Tailplane for an unmanned helicopter, lying across the tail boom with a vertical plate at each tip. Measure from the forward boom bolt, on the centre line: x sideways, y aft, in mm.

- Boom: two M4 bolts at y 0 and 40, on a flat seat from y −10 to 50, 36 wide.
- Tips: sockets 26 deep slide over both ends, y 2 to 80, and are made to fit the section. Each takes two M4 bolts at x ±248, y 14 and 44.
- The tail's skin passes over the tailplane through a rounded slot, y −21 to 115 and 14 high.
- The tip plates belong just outside x ±264.
- Take 40 N of air load over the whole span, in rain and salt spray.
- One per craft, 25 a year.

The load is small: 20 N on each half, acting 132 mm out, is 2.6 N m at the middle. Spruce carries that at under 2 MPa, is light, and can be routed in one piece without a mould. Paint keeps the water out of the faces and ends, but the bolts scuff it in their holes, so all six holes are soaked with thin epoxy before painting.

The skin's slot bounds the section. I make it 12 mm thick, which leaves 1 mm above and below, with a chord of 132 mm from y −20 to 112. The nose is round. Behind it both faces stay flat and parallel from y −14 to 52, so that all six bolts and the boom's seat bear on flat wood. From there it tapers to a 2 mm trailing edge that won't chip in handling. The section is the same all along the 528 mm span, so the tip sockets fit either end.

CAD program (CadQuery, mm):

```python
"""Stabiliser. The brief's datum, the forward boom bolt, stands at x = 0, y = 970; z = 0 is the middle of the thickness."""

import cadquery as cq

SIDES = (1, -1)  # port, starboard
CLEAR = {3: 3.4, 4: 4.5, 5: 5.5, 6: 6.6, 8: 9}  # ISO 273 clearance holes


def both(points):
    """Each point and its mirror image across x = 0."""
    return [(s * p[0], *p[1:]) for p in points for s in (SIDES if p[0] else (1,))]


STAB_HALF, STAB_Y, STAB_T, STAB_BOLTS = 264, (950, 1082), 12, (970, 1010)
SHOE_BOLTS = [(STAB_HALF - 16, y) for y in (984, 1014)]
STAB_HOLES = both([*SHOE_BOLTS, *[(0, y) for y in STAB_BOLTS]])


def stabiliser_section():
    (nose, tail), half = STAB_Y, STAB_T / 2
    return (
        cq.Workplane("YZ")
        .moveTo(nose + half, half)
        .threePointArc((nose, 0), (nose + half, -half))
        .lineTo(nose + 72, -half)
        .lineTo(tail, -1)
        .lineTo(tail, 1)
        .lineTo(nose + 72, half)
        .close()
    )


wing = (
    stabiliser_section()
    .extrude(STAB_HALF, both=True)
    .copyWorkplane(cq.Workplane("XY", origin=(0, 0, STAB_T / 2)))
    .pushPoints(STAB_HOLES)
    .hole(CLEAR[4])
)

result = wing
```
